Front end wall of the air box in a peroxide vapour robot. The box's air leaves through it into a blower. Datum: middle of the wall's bottom edge, x to the right, z up, in mm.
- Air box: 230 wide and 245 high outside, 2.66 sheet, upper corners bent to 5.3 outside radius. It has no floor: it stands on a deck, on 3 mm foam squeezed to 2. The joint must be airtight.
- Blower, outside, 0.77 kg: inlet 69 across at (−45, 116); 3 mm ears with 4.5 holes at (−75, 196), (−75, 36) and (20, 46).
- Air heater, inside: 80 × 80 around the same centre; 4 mm feet with 4.5 holes at (−45, 68) and (−45, 164).
- A 6.5 mm cable passes at (85, 148) in a grommet made for a 12 mm hole in 5 mm sheet.
- Flow 20 m³/h at up to 900 Pa and 65 °C, with traces of peroxide.
- Nothing 12 mm thick may reach the impeller.
- 120 a year.

One flat plate can close the box, carry both devices and guard the impeller. It is laser-cut from 4.76 mm 5052 sheet, welded to the box along both sides and the top, and anodised. Its bottom edge gets no weld and presses on the foam. Its outline repeats the box's outside, including the upper corners.

The thickness comes from the threads. M4 tapped straight into 4.76 mm has nearly seven turns, so neither the blower's three screws nor the heater's two need nuts.

A plain 69 mm inlet hole would leave the impeller open. Instead there are nineteen 10 mm holes: one in the middle, six at 15 mm radius and twelve at 29 mm. Neighbours stand 15 mm apart, with 5 mm of metal between them, and all lie inside the inlet. Their 1,490 mm² pass 20 m³/h at 3.7 m/s, which costs little pressure. The 12 mm hole for the grommet stands clear of the heater.

CAD program (OpenSCAD, mm):

```openscad
/* Blower plate, drawn flat: x is the brief's x, y is the brief's z, and z runs through the thickness, from the inner face to the blower's. */

$fn = 96;

SHEET = 2.66;
PLATE = 4.76;
GROMMET_HOLE = 12;
GASKET_FITTED = 2;

eps = 0.01;

BOX_H = 176;  // the electrical box, from whose back wall the heater's cable comes
ENTRY_Y = 62;
AIR_W = 230;
AIR_H = 245;
BLOWER_X = -45;
BLOWER_Z = 116;
BLOWER_EARS = [[-30, 80], [-30, -80], [65, -70]];
AIR_HEATER_EARS = [[0, -48], [0, 48]];
AIR_GROMMET_AT = [85, BOX_H / 2 + ENTRY_Y - GASKET_FITTED];

function polar(r, count, first = 0) =
    [for (k = [0 : count - 1]) r * [cos(first + 360 * k / count), sin(first + 360 * k / count)]];

guard = concat([[0, 0]], polar(15, 6), polar(29, 12, 15));

module pierce(d, points) {
    for (p = points)
        translate([p[0], p[1], -eps])
            cylinder(d = d, h = PLATE + 2 * eps);
}

module end_plate_outline() {
    r = 2 * SHEET;
    hull() {
        translate([-AIR_W / 2, 0])
            square([AIR_W, AIR_H - r]);
        for (side = [-1, 1])
            translate([side * (AIR_W / 2 - r), AIR_H - r])
                circle(r);
    }
}

module round_inlet() {
    translate([BLOWER_X, BLOWER_Z, 0]) {
        pierce(10, guard);
        pierce(4, concat(BLOWER_EARS, AIR_HEATER_EARS));
    }
}

difference() {
    linear_extrude(PLATE)
        end_plate_outline();
    round_inlet();
    pierce(GROMMET_HOLE, [AIR_GROMMET_AT]);
}
```
